Here is the second reduction gear of a micro servo. It turns loose on a hardened 0.8 mm shaft and passes drive between two gears that share a pin 3.92 mm away. It also passes any end push from the output gear above to a fixed boss below.

Heights are from the boss's top face. The boss is 2.2 mm across, with a flat 0.2 mm from the axis on the pin's side. There the driving gear's wheel turns under this gear, with its top at -0.12 mm. The output gear's hub, 2 mm across, starts at 2.08 mm. The driving pinion has 10 teeth and reaches up to 0.75 mm. The driven wheel has 40 teeth and spans 0.78 to 1.93 mm. Both are PA6, module 0.15, 25° pressure angle, with pinions shifted out and wheels in by 0.35 module. The steps are 4.2 to 1 in and 3.33 to 1 out.

The walls stand 3.5 mm from the axis on either side, and they are PA6 too, in air that may be dry or damp. At stall the gear carries 1.7 mN·m; it runs at 1,650 rpm. We need 200,000 a year.

The two steps fix the teeth: a 42-tooth wheel below and a 12-tooth pinion above, made as one piece. The wheel is 6.57 mm over its tips, which leaves 0.2 mm to each wall.

I injection mould it in PA6 so that it swells with its mates and the walls. The teeth are thinned by 0.1 module, so that a small centre error doesn't bind them.

The wheel sees only 1.7 / 3.15 = 0.5 N, and a 0.6 mm face is enough. The pinion sees 1.7 / 0.9 = 1.9 N and uses the wider mate above.

The gear is 2.02 mm high in a 2.08 mm space. The pinion runs the full height, so its end face takes the push from the output hub and the underside hands it to the boss. The bore is 0.82 mm, with 0.33 mm of nylon up to the pinion's roots. Three pin gates under the wheel help it come out round. Wells 0.3 mm deep keep their stubs below the face.

CAD program (CadQuery, mm):

```python
"""Second gear.

z = 0 is its underside, 0.03 mm above the boss's top face when the end play is shared evenly. GEAR_2_Z and OUTPUT_Z are heights from the servo's base.
"""

import math
import cadquery as cq

FIT = 0.02  # play, on the diameter, of what places the gears; ground core pins hold such bores to 0.005, and the tools hold centres to 0.02
LEAD_IN = 0.1
STAGES = [(0.15, 9, 41), (0.15, 10, 42), (0.15, 12, 40), (0.2, 9, 30)]
FACES = [0.6, 0.6, 1.15, 2.6]  # widths of the wheels
PRESSURE_ANGLE, SHIFT = 25, 0.35  # pinions are shifted out and wheels in
ADDENDA = [(0.87, 1.23), (0.89, 1.24), (0.92, 1.18), (0.87, 1.22)]  # of pinion and wheel, in modules
THINNING = 0.1  # off every tooth at its pitch circle, for backlash, in modules
ROOT_PLAY, ROOT_ROUND = 0.25, 0.35  # room under the mate's tip, and height of the round root, in modules
END_PLAY = 0.1  # of each stack, shared among its three faces
GEAR_2_Z = 11.1
OUTPUT_Z = 13.15
GATE_WELL_D, GATE_WELL_DEPTH = 0.55, 0.3  # sink the gates' stubs under a gear's face
WHEEL_GATE_R = 1.7
GATES = 3
POT_SHAFT_D = 0.8


def polar(radius, degrees):
    return radius * math.cos(math.radians(degrees)), radius * math.sin(math.radians(degrees))


def teeth(module, count, shift, addendum, mate_addendum, first):
    """An involute gear's outline with thinned teeth and round roots; its first tooth points at that angle."""
    pressure = math.radians(PRESSURE_ANGLE)
    pitch_r = module * count / 2
    base_r, tip_r = pitch_r * math.cos(pressure), pitch_r + module * (shift + addendum)
    root_r = pitch_r + module * (shift - mate_addendum - ROOT_PLAY)
    foot_r = root_r + module * ROOT_ROUND

    def half_tooth(radius):
        angle = math.acos(min(base_r / radius, 1))
        return math.degrees((math.pi / 2 + 2 * shift * math.tan(pressure) - THINNING) / count + math.tan(pressure) - pressure - math.tan(angle) + angle)

    step = 360 / count
    radii = [foot_r + (tip_r - foot_r) * k / 5 for k in range(6)]
    outline = cq.Workplane("XY").moveTo(*polar(foot_r, first - half_tooth(foot_r)))
    for k in range(count):
        middle = first + k * step
        rising, falling = ([polar(r, middle + side * half_tooth(r)) for r in radii] for side in (-1, 1))
        outline = (
            outline.spline(rising[1:], includeCurrent=True)
            .threePointArc(polar(tip_r, middle), falling[-1])
            .spline(falling[-2::-1], includeCurrent=True)
            .threePointArc(polar(root_r, middle + step / 2), polar(foot_r, middle + step - half_tooth(foot_r)))
        )
    return outline.close()


def wheel_teeth(stage, toward):
    """The wheel of a stage, with a tooth toward its pinion."""
    module, _, count = STAGES[stage]
    return teeth(module, count, -SHIFT, *ADDENDA[stage][::-1], toward)


def pinion_teeth(stage, toward):
    """The pinion of a stage, with a gap toward its wheel."""
    module, count, _ = STAGES[stage]
    return teeth(module, count, SHIFT, *ADDENDA[stage], toward + 180 / count)


def bore(diameter, depth, lead_in=LEAD_IN):
    """The room of a hole that runs up from z = 0, with a chamfer at its mouth."""
    radius = diameter / 2
    return (
        cq.Workplane("XZ")
        .polyline([(0, 0), (radius + lead_in, 0), (radius, lead_in), (radius, depth), (0, depth)])
        .close()
        .revolve(360, (0, 0, 0), (0, 1, 0))
    )


def gate_wells(radius):
    return cq.Workplane("XY").polarArray(radius, 180, 360, GATES).circle(GATE_WELL_D / 2).extrude(GATE_WELL_DEPTH)


stage = 1
toward_driver = 0
toward_driven = 0
height = OUTPUT_Z - END_PLAY / 3 - GEAR_2_Z
shaft_d = POT_SHAFT_D

wheel, pinion = wheel_teeth(stage, toward_driver), pinion_teeth(stage + 1, toward_driven)
result = (
    pinion.extrude(height)
    .union(wheel.extrude(FACES[stage]))
    .cut(bore(shaft_d + FIT, height, LEAD_IN / 2))
    .cut(gate_wells(WHEEL_GATE_R))
)
```
